This part closes the blade chamber of a biscuit joiner from below and is the face pressed against the board. Sizes in mm: x back from the front face, y from the middle, z up from the sole.

- Base above: its rim, 120 wide, ends at x = 135 and meets this part at z = 9. M4 threads at (17.5, ±55) and (120, ±24). A tongue of the base, ±49.5 wide, covers the front above z = 16. Under the tongue hangs a rib, ±43 wide, from x = 3.9 to 6.4 and down to z = 13. Beside the tongue the base starts at x = 11.5 and is 126 wide back to x = 19; its deck is at z = 18.5.
- Blade 100 across and 4 thick, middle at z = 9.5. Its axis moves from x = 54 to x = 32. The spindle's tip reaches down to z = 3.3.
- Two rubber pads, 14.9 x 6.9 x 2, centred at y = ±50.5, z = 9.5, stand 0.3 proud of the front.
- Chip spout in the right wall at x = 100, z = 10: neck 26 x 11.8, rising outwards at 20 degrees.
- 200 N on the front face; slides on wood, in dust.
- The user must see the middle of the cut.
- 40,000 a year.

The part must be thin below the spindle and flat in front. I die cast it in aluminium A380 and paint it. The sole is 2.5 mm thick, which leaves 0.8 mm under the spindle's tip. A slide in the die forms the front face and the blade slot, so the face needs no draft and stands square to the sole.

The slot is 86 x 7 mm. At full plunge the blade's half width at the back of the front wall, 3.8 mm thick at that height, is √(50² − 28.2²) = 41.3 mm, so about 1.6 mm stays free at each end. The slot's ends widen into pockets 1.7 mm deep for the pads.

The bar over the slot is only 2.8 mm high and 3.6 mm thick, and the centre groove leaves 3.1 mm in its middle. Held at both ends, with 200 N on its middle, it would see 200 × 86 / 8 / (2.8 × 3.1² / 6) = 479 MPa, and A380 yields at about 160 MPa. So it needs the base's rib, 0.3 mm behind it: when the bar touches the rib, it sees about 24 × 71,000 × 0.3 × 1.8 / 86² = 124 MPa where it is whole, and the rib takes the rest. But at the groove it sees 124 × (3.6 / 3.1)² = 167 MPa, which is too much. So the bar as drawn misses the 200 N, and the groove in the front face must end at the slot's lower edge, z = 6. Then the bar is whole and sees 124 MPa; the groove below the slot and the one in the sole still mark the middle. Don't load the front face without the base in place.

Inside, a curved wall about 3 mm outside the resting blade leads chips to the spout's notch, which slants with the spout. Four bosses take countersunk screws, whose heads are sunk 0.2 mm into the sole. Grooves in sole and front face mark the middle of the cut.

The part in FreeCAD (millimetres):

```python
"""Blade cover."""

import FreeCAD as App
import Part
from FreeCAD import Vector
from math import atan2, cos, degrees, radians, sin, tan

CAST_DRAFT = 1.5
WALL = 2.5
BASE_L, BASE_HALF, BASE_R = 135, 60, 8
SEAM_Z, DECK_Z, BASE_FRONT = 9, 18.5, 11.5
EAR_END, EAR_HALF, TONGUE_HALF = 19, 63, 49.5
BLADE_D = 100
BLADE_Z = 9.5
SPINDLE_X = 54
MOTOR_Z = 70
SLOT_HALF, SLOT_H, PAD_W, PAD_T, PAD_PROUD = 43, 7, 15, 2, 0.3
COVER_SCREWS = [(x, side * y) for x, y in ((17.5, 55), (120, 24)) for side in (-1, 1)]
PORT_X = 100
PORT_Z = 10
PORT_W = 26
PORT_H = 11.8
SPOUT_ANGLE = 20


def polar(r, angle, u=0, v=0):
    return u + r * cos(radians(angle)), v + r * sin(radians(angle))


def block_outline(x0, x1, half, front_r, back_r, z):
    """A rectangle from x0 to x1 at height z, with its front and back corners rounded."""
    corners = (
        (x1 - back_r, half - back_r, back_r, 0),
        (x0 + front_r, half - front_r, front_r, 90),
        (x0 + front_r, front_r - half, front_r, 180),
        (x1 - back_r, back_r - half, back_r, 270),
    )
    edges = []
    last = Vector(x1, back_r - half, z)
    for u, v, r, angle in corners:
        start, middle, end = [Vector(*polar(r, angle + turn, u, v), z) for turn in (0, 45, 90)]
        edges.append(Part.LineSegment(last, start).toShape())
        if r > 0:
            edges.append(Part.Arc(start, middle, end).toShape())
        last = end
    return Part.Wire(edges)


def drafted_block(x0, x1, half, start, end, draft, front_r=0, back_r=0):
    """A block that narrows by draft from height start to height end."""
    inset = abs(end - start) * tan(radians(draft))
    outlines = [
        block_outline(x0, x1, half, front_r, back_r, start),
        block_outline(
            x0 + inset, x1 - inset, half - inset, max(front_r - inset, 0), max(back_r - inset, 0), end
        ),
    ]
    return Part.makeLoft(outlines, True, True)


def slot(a, b, w, start, end, draft):
    """A slot from a to b, rising from start to end and narrowing by draft."""
    angle = degrees(atan2(b[1] - a[1], b[0] - a[0]))
    top = w - 2 * (end - start) * tan(radians(draft))
    outlines = []
    for width, z in ((w, start), (top, end)):
        b1, b2, b3 = [Vector(*polar(width / 2, angle + turn, *b), z) for turn in (-90, 0, 90)]
        a1, a2, a3 = [Vector(*polar(width / 2, angle + turn, *a), z) for turn in (90, 180, 270)]
        outlines.append(
            Part.Wire([
                Part.LineSegment(a3, b1).toShape(),
                Part.Arc(b1, b2, b3).toShape(),
                Part.LineSegment(b3, a1).toShape(),
                Part.Arc(a1, a2, a3).toShape(),
            ])
        )
    return Part.makeLoft(outlines, True, True)


def arc_slot(r, start, end, w, u, z):
    """The outline of a slot along an arc about (u, 0), at height z."""
    middle, outer, inner = (start + end) / 2, r + w / 2, r - w / 2
    points = [
        polar(outer, start, u),
        polar(outer, middle, u),
        polar(outer, end, u),
        polar(w / 2, end + 90, *polar(r, end, u)),
        polar(inner, end, u),
        polar(inner, middle, u),
        polar(inner, start, u),
        polar(w / 2, start - 90, *polar(r, start, u)),
        polar(outer, start, u),
    ]
    points = [Vector(x, y, z) for x, y in points]
    return Part.Wire([Part.Arc(*points[i:i + 3]).toShape() for i in (0, 2, 4, 6)])


def port(wider=0):
    """The spout's neck; top and bottom are crowned, for draft."""
    half, high, r = PORT_W / 2 + wider, PORT_H / 2 + wider, 4 + wider
    points = [(half, 0.2 - high), (half, high - 0.2), (0, high), (-half, high - 0.2), (-half, 0.2 - high), (0, -high)]
    outline = Part.makePolygon([Vector(x, y, -8) for x, y in points + points[:1]])
    neck = Part.Face(outline).extrude(Vector(0, 0, 16))
    corners = [e for e in neck.Edges if abs(e.CenterOfMass.z) < 1 and abs(e.CenterOfMass.x) > 1]
    return neck.makeFillet(r, corners)


def port_notch():
    """It slants with the spout, which therefore fits one way up only."""
    notch = port(0.1)
    notch.Placement = App.Placement(
        Vector(PORT_X, BASE_HALF - WALL / 2, PORT_Z), App.Rotation(Vector(1, 0, 0), SPOUT_ANGLE - 90)
    )
    wall = Part.makeBox(BASE_L, WALL + 2, MOTOR_Z, Vector(0, BASE_HALF - WALL - 1, 0))
    return notch.common(wall)


def chamber_fittings(cover, end):
    """The scroll that leads chips to the port, and the port itself."""
    scroll = BLADE_D / 2 + 4.5
    top = WALL - 2 * (SEAM_Z - end) * tan(radians(3))
    outlines = [arc_slot(scroll, -70, 12, w, SPINDLE_X, z) for w, z in ((WALL, end), (top, SEAM_Z))]
    cover = cover.fuse(Part.makeLoft(outlines, True, True))
    for angle, x, side in ((-70, 74, -1), (12, PORT_X + 19, 1)):
        cover = cover.fuse(slot(polar(scroll, angle, SPINDLE_X), (x, side * (BASE_HALF - 1.7)), WALL - 0.3, end, SEAM_Z, 3))
    return cover.cut(port_notch())


def blade_slot(cover):
    """Through the front wall; its ends are pockets for the pads, and a groove marks its middle."""
    floor = PAD_T - PAD_PROUD
    pocket_half = SLOT_HALF + PAD_W
    pockets = Part.makeBox(floor + 1, 2 * pocket_half, SLOT_H, Vector(-1, -pocket_half, BLADE_Z - SLOT_H / 2))
    outlines = []
    for x, inset in ((floor, 0), (4.5, (4.5 - floor) * tan(radians(3)))):
        y, z = SLOT_HALF - inset, SLOT_H / 2 - inset
        corners = [(-y, -z), (y, -z), (y, z), (-y, z), (-y, -z)]
        outlines.append(Part.makePolygon([Vector(x, v, BLADE_Z + w) for v, w in corners]))
    opening = Part.makeLoft(outlines, True, True)
    groove = Part.Face(
        Part.makePolygon([Vector(0.5, 0, 0), Vector(-0.5, 1, 0), Vector(-0.5, -1, 0), Vector(0.5, 0, 0)])
    ).extrude(Vector(0, 0, DECK_Z - WALL - 0.2))
    return cover.cut(pockets).cut(opening).cut(groove)


def make_blade_cover():
    front, block, wall = -0.6, BASE_FRONT - 0.4, 3.6
    ledge = DECK_Z - WALL - 0.2
    tongue = 2 * (TONGUE_HALF + 0.4)

    cover = drafted_block(block, BASE_L, BASE_HALF, SEAM_Z, 0, CAST_DRAFT, back_r=BASE_R)
    ears = drafted_block(front, EAR_END, EAR_HALF, SEAM_Z, 0, CAST_DRAFT, front_r=3, back_r=3)
    upper = drafted_block(front, block, EAR_HALF, SEAM_Z, DECK_Z, CAST_DRAFT, front_r=3)
    cover = cover.fuse(ears).fuse(upper).removeSplitter()

    cover = cover.cut(Part.makeBox(EAR_END + 2, tongue, DECK_Z - ledge, Vector(-2, -tongue / 2, ledge)))
    cover = cover.cut(drafted_block(wall, EAR_END, tongue / 2, ledge, WALL, CAST_DRAFT))
    chamber_front, chamber_back = BASE_FRONT + 3, BASE_L - WALL
    corner_r = BASE_R - WALL
    chamber = drafted_block(
        chamber_front, chamber_back, BASE_HALF - WALL, SEAM_Z, WALL, 3, front_r=corner_r, back_r=corner_r
    )
    chamber = chamber.makeFillet(0.7, [e for e in chamber.Edges if e.BoundBox.ZMax < WALL + 0.1])
    cover = cover.cut(chamber)
    cover = chamber_fittings(cover, WALL)

    boss_h = SEAM_Z - WALL
    for x, y in COVER_SCREWS:
        boss = Part.makeCone(4.6, 4.6 - boss_h * tan(radians(CAST_DRAFT)), boss_h, Vector(x, y, WALL))
        head = Part.makeCone(4.7, 2.25, 2.45, Vector(x, y, 0))
        shank = Part.makeCone(2.25, 2.4, SEAM_Z - 2.45, Vector(x, y, 2.45))
        cover = cover.fuse(boss).cut(head.fuse(shank))

    cover = blade_slot(cover)
    # centre line on the sole
    line = Part.makePolygon([Vector(0, 0, 0.5), Vector(0, -1, -0.5), Vector(0, 1, -0.5), Vector(0, 0, 0.5)])
    cover = cover.cut(Part.Face(line).extrude(Vector(BASE_L, 0, 0)))
    for side in (-1, 1):
        cover = cover.cut(slot((6.5, side * 54), (6.5, side * 58), 4.5, 0, DECK_Z - 3, 2))
        cover = cover.cut(Part.makeCylinder(2.5, 0.4, Vector(6, side * 59, DECK_Z - 0.4)))
    # the front face is square to the sole
    return cover.cut(Part.makeBox(2, 140, DECK_Z, Vector(-2, -70, 0))).removeSplitter()


result = make_blade_cover()
Part.show(result)
```
